Design the nut that clamps the front bearings' inner rings on a router spindle's shaft and, with the fixed cap around it, keeps dust out without touching. From the bearing's face forward, the shaft is a 25 mm journal to 5.5 mm, a 23 mm neck to 8.5 mm, M25x1.5 thread to 18 mm, and a 23 mm neck again for 12.5 mm, beyond which lies the nose's own M25x1.5 thread. The inner ring is 32.2 mm outside; the cap's bore is 32.8 mm to 4.5 mm, 38.8 mm to 7.5 mm and 42.8 mm to its end at 11 mm. It turns at 24,000 rpm, must not work loose, and should allow the assembled spindle to be trimmed for balance.

A thread alone does not centre a nut well enough for 24,000 rpm. The first 5.5 mm of bore is therefore a 25.02 mm pilot on the journal. The piece is turned from 42CrMo4, with pilot and clamping face ground true to the thread.

The thread is 9.5 mm long, shorter than the shaft's 12.5 mm front neck, so the nut leaves the nose thread before it meets its own.

Outside, it steps from 32 to 38 and 42 mm. Against the cap this leaves 0.4 mm radially and 1 mm between step faces: a labyrinth that does not rub.

The last 7 mm stand clear of the cap. Two slots there, 5 mm wide and 4 mm deep, take a hook spanner, and two radial M4 holes at 14 mm take locking screws. Four M3 holes in the front face hold trim screws for balancing.

The part in FreeCAD (millimetres):

```python
"""Labyrinth nut."""

import FreeCAD as App
import Part
from FreeCAD import Vector

FRONT_BORE = 25
MAZE_STEPS = [(32, 5.5), (38, 8.5), (42, 18)]
PILOT_D, PILOT_L, RUN_OUT = 25.02, 5.5, 3  # its ground bore centres it on the journal; its thread is shorter than the shaft's neck
HOOK_W, HOOK_DEPTH, HOOK_L, HOOK_R, LOCK_AT = 5, 4, 7, 1.6, 14  # two slots for a hook spanner, two locking screws
TRIM_PITCH, TRIM_DEPTH = (24, 24), 7  # four M3 holes for the set screws that trim the running spindle to G2.5
MAZE_L = MAZE_STEPS[-1][1]


def corners(pitch):
    return [(sx * pitch[0] / 2, sy * pitch[1] / 2) for sx, sy in ((1, 1), (-1, 1), (-1, -1), (1, -1))]


MAZE = [(d, z) for (d, end), start in zip(MAZE_STEPS, [0] + [end for _, end in MAZE_STEPS]) for z in (start, end)]
MAZE_PILOT, MAZE_RELIEF = [(PILOT_D + 0.6, 0), (PILOT_D, 0.3), (PILOT_D, PILOT_L)], (FRONT_BORE + 0.6, PILOT_L, PILOT_L + RUN_OUT)


def turned(outline):
    """A solid of revolution about Z from (diameter, z) points."""
    points = [Vector(d / 2, 0, z) for d, z in outline]
    profile = Part.Face(Part.makePolygon(points + points[:1]))
    return profile.revolve(Vector(0, 0, 0), Vector(0, 0, 1), 360)


def hook_slots():
    slots = []
    for x in (MAZE[-1][0] / 2, -MAZE[-1][0] / 2):
        slot = Part.makeBox(2 * HOOK_DEPTH, HOOK_W, HOOK_L, Vector(x - HOOK_DEPTH, -HOOK_W / 2, MAZE_L - HOOK_L))
        upright = [e for e in slot.Edges if e.BoundBox.ZLength > HOOK_L / 2]
        slots.append(slot.makeFillet(HOOK_R, upright))
    return slots


# M25 x 1.5
relief_d, relief_start, relief_end = MAZE_RELIEF
nut = turned([
    *MAZE_PILOT[::-1], *MAZE, (FRONT_BORE, MAZE_L), (FRONT_BORE, relief_end),
    (relief_d, relief_end), (relief_d, relief_start),
])
for slot in hook_slots():
    nut = nut.cut(slot)
for x, y in corners(TRIM_PITCH):
    nut = nut.cut(Part.makeCylinder(1.5, TRIM_DEPTH, Vector(x, y, MAZE_L - TRIM_DEPTH)))
nut = nut.cut(Part.makeCylinder(2, 2 * MAZE[-1][0], Vector(0, -MAZE[-1][0], LOCK_AT), Vector(0, 1, 0)))

result = nut
Part.show(result)
```
